- Keeps dust and grit out of a robot's hull where its removable deck lies on a raised frame.
- Datum: the middle of the frame's top.
- Frame: 507 × 283 mm outside, with a flat lip reaching 22 mm inward. Its outer bend takes up the first 4 mm.
- The deck's underside lies 1 mm above the lip, held by hard washers 10 mm across.
- Washers and deck screws: at (±241, ±110).
- The deck comes off for service, and the seal should stay on the frame.
- No hosing or wading.
- Quantity: 150 a year.

The gap is fixed at 1 mm by the washers, so I take 1.5 mm foam and let the deck squeeze it by a third. That follows small waves in the folded sheet without bending the deck between its screws. A solid rubber strip would need much more force for the same squeeze.

The ring is 499 × 275 mm outside and 463 × 239 inside. That puts it on the flat of the lip only: it starts where the bend ends and stops at the lip's inner edge, 18 mm wide all round. At each screw a 10.4 mm hole lets the hard washer sit on metal, with more than 3 mm of foam left on both sides of it. It is laser-cut in one piece from sheet, so there are no joints to leak dust, and it is glued to the frame.

The model, in build123d:

```python
"""Deck gasket."""

from build123d import *

DECK_L = 514
DECK_W = 290
DECK_T = 2
DECK_SCREW_X, DECK_SCREW_Y = 241, 110
GASKET_T = 1.5
SKIRT_GAP = 1.5
COAMING_LIP = 22
COAMING_L, COAMING_W = DECK_L - 2 * (DECK_T + SKIRT_GAP), DECK_W - 2 * (DECK_T + SKIRT_GAP)
DOWN = (Align.CENTER, Align.CENTER, Align.MAX)


def corners_of(x, y):
    return [(-x, -y), (x, -y), (x, y), (-x, y)]


def holes(points, diameter, plane=Plane.XY, depth=None):
    """Plain holes at points of a plane, down from it or right through."""
    with Locations(*[plane * Pos(*p) for p in points]):
        Cylinder(diameter / 2, depth or 2000, align=DOWN if depth else Align.CENTER, mode=Mode.SUBTRACT)


DECK_SCREWS = corners_of(DECK_SCREW_X, DECK_SCREW_Y)

with BuildPart() as gasket:
    with BuildSketch():
        RectangleRounded(COAMING_L - 8, COAMING_W - 8, 4)
        RectangleRounded(COAMING_L - 2 * COAMING_LIP, COAMING_W - 2 * COAMING_LIP, 1, mode=Mode.SUBTRACT)
    extrude(amount=GASKET_T)
    holes(DECK_SCREWS, 10.4)

result = gasket.part
```
